- First of three numbered jaws, 120° apart, that close on each other in a welding chuck; 1,500 of it a year.
- It grips work of 20 to 120 mm outside and bores of 90 to 180 mm. Turned end for end, it grips up to 200 mm outside.
- Datum: chuck axis and the drive plate's surface (z = 0), in mm.
- Drive: spiral rib on the plate, 6 wide, 3.7 high, pitch 12.7, innermost flank at radius 62. With the jaws closed its centre line crosses this jaw at radii 65.9 and 78.6, and jaws 2 and 3 each 4.23 further out.
- Guide: slot 20 wide from radius 40 to 100; wall ribs from z 7.75 to 15.65, 12.5 apart; body top at z 18.7.
- Soft pads bolt on with two M6 screws.
- 670 N of grip, up to the jaw's top; stroke 63.5. Spatter, 200 °C.
- Go no higher than z 47.7.

Because the jaw must work either way round, both flanks of its teeth are convex at R45, sharper than the rib's innermost turn, and touch it along one line at any radius. Teeth are 6.3 mm wide, leaving 6.4 mm gaps for the rib. The first lies 5.7 mm from the nose; jaws 2 and 3 shift theirs by a third of a pitch each, and dots on the first tooth tell them apart.

Closed, the nose stands 3 mm from the axis, with 60° bevels so that three jaws nest. The block's back is curved at R39, so it bears in its middle in a 90 mm bore.

Grip at the top tips the jaw with about 31 N m, which the side grooves pass to the slot's ribs. A width of 19.9 mm leaves room for 0.05 mm of heat growth. The low tail takes the two M6 holes.

I mill it from 16MnCr5 bar and case-harden it: hard teeth and guides over a tough core.

The part in build123d (millimetres):

```python
"""Jaw 1. x counts from its nose, which stands 3 mm from the chuck axis when closed; z from the tips of its teeth,
0.5 above the drive plate's surface. Values named _z count from the chuck's mounting face, 25.3 below that surface."""

from math import radians, tan
from build123d import *

edge_break = 0.5
jaw_angles = (0, 120, 240)
slot_w = 20
guide_gap, guide_z, guide_h = 12.5, 33, 8
play = 0.1  # of the jaws in their guides
mark_d = 2
mark_step = 3
ring_t = 4
ring_z = 6
scroll_t = 15
pitch = 12.7
rib_h = 3.7
plate_t = scroll_t - rib_h
collar_h = 4
scroll_z = ring_z + ring_t + collar_h
tip_room = 0.5  # under the teeth and over the rib: end play, guide play and bow from hardening
jaw_z = scroll_z + plate_t + tip_room
jaw_top_z, tail_z = 73, 52
jaw_l, block_l = 81, 36
jaw_h, tail_h = jaw_top_z - jaw_z, tail_z - jaw_z
jaw_w, neck_w = slot_w - play, guide_gap - 0.5
nose_r, nose_bevel = 3, 60
grip_chamfer = 1.2
first_tooth, tooth_w, tooth_h, flank_r = 5.7, 6.3, rib_h, 45
top_holes = (48.5, 69)  # for top jaws: ISO metric M6
tap_d, tap_drill, tap_mouth, drill_point = 6, 5, 6.8, 118
point_h = tap_drill / 2 / tan(radians(drill_point / 2))
top_thread, top_drilled = 10, 12
ON_FLOOR = (Align.CENTER, Align.CENTER, Align.MIN)


def teeth(number):
    """Centres of the teeth of jaw 1, 2 or 3: each jaw's lie a third of a pitch further out."""
    first = first_tooth + pitch * jaw_angles[number - 1] / 360
    return [first + k * pitch for k in range(int((jaw_l - first) / pitch) + 1)]


def jaw_outline(stock=0):
    """Corners of a jaw seen from above, with `stock` on its nose and sides."""
    slope = tan(radians(nose_bevel))
    half = jaw_w / 2 + stock
    side = [(-stock, (nose_r - stock) * slope), (half / slope - nose_r, half), (jaw_l, half)]
    return side + [(x, -y) for x, y in reversed(side)]


def marks(number):
    """Places of the dots that number a jaw and its slot, from their middle."""
    return [(k - (number - 1) / 2) * mark_step for k in range(number)]


def tapped_hole(thread, drilled, point=0):
    """The room of a blind M6 hole, from z = 0 downward."""
    with BuildPart() as hole:
        with BuildSketch(Plane.XZ):
            Polygon((0, 0), (0, -drilled - point), (tap_drill / 2, -drilled), (tap_drill / 2, -thread), (tap_d / 2, -thread),
                    (tap_d / 2, (tap_d - tap_mouth) / 2), (tap_mouth / 2, 0), align=None)
        revolve(axis=Axis.Z)
    return hole.part


number = 1

back_r = nose_r + block_l
hole = tapped_hole(top_thread, top_drilled, point_h)
with BuildSketch() as tooth:  # both flanks are convex, so the jaw runs either way round
    with Locations((tooth_w / 2 - flank_r, 0)):
        Circle(flank_r)
    with Locations((flank_r - tooth_w / 2, 0)):
        Circle(flank_r, mode=Mode.INTERSECT)
with BuildPart() as jaw:
    with BuildSketch():
        Polygon(*reversed(jaw_outline()), align=None)
    extrude(amount=jaw_h)
    # The step down to the tail; the block's curved back grips in a bore
    with BuildSketch(Plane.XY.offset(tail_h)):
        Rectangle(jaw_l, slot_w, align=(Align.MIN, Align.CENTER))
        with Locations((-nose_r, 0)):
            Circle(back_r, mode=Mode.SUBTRACT)
    extrude(amount=jaw_h, mode=Mode.SUBTRACT)
    top = jaw.edges().group_by(Axis.Z)[-1].sort_by(Axis.X)
    chamfer([top[0], top[-1]], grip_chamfer)
    chamfer(jaw.edges().group_by(Axis.Z)[-1].filter_by(Axis.X), edge_break)
    chamfer(jaw.faces().filter_by(Axis.Z).sort_by(Axis.Z)[1].edges().filter_by(GeomType.LINE), edge_break)
    # Guide grooves
    with BuildSketch(Plane.YZ):
        with Locations((0, guide_z + guide_h / 2 - jaw_z)), GridLocations(slot_w, 0, 2, 1):
            Rectangle(slot_w - neck_w, guide_h)
    extrude(amount=jaw_l, mode=Mode.SUBTRACT)
    # Gaps between the teeth
    with BuildSketch():
        Rectangle(jaw_l, slot_w, align=(Align.MIN, Align.CENTER))
        with Locations(*[(x, 0) for x in teeth(number)]):
            add(tooth.sketch, mode=Mode.SUBTRACT)
    extrude(amount=tooth_h, mode=Mode.SUBTRACT)
    with Locations(*[(teeth(number)[0], y) for y in marks(number)]):
        Cone(mark_d / 2, 0, mark_d / 2, align=ON_FLOOR, mode=Mode.SUBTRACT)
    with Locations(*[(x, 0, tail_h) for x in top_holes]):
        add(hole, mode=Mode.SUBTRACT)

result = jaw.part
```
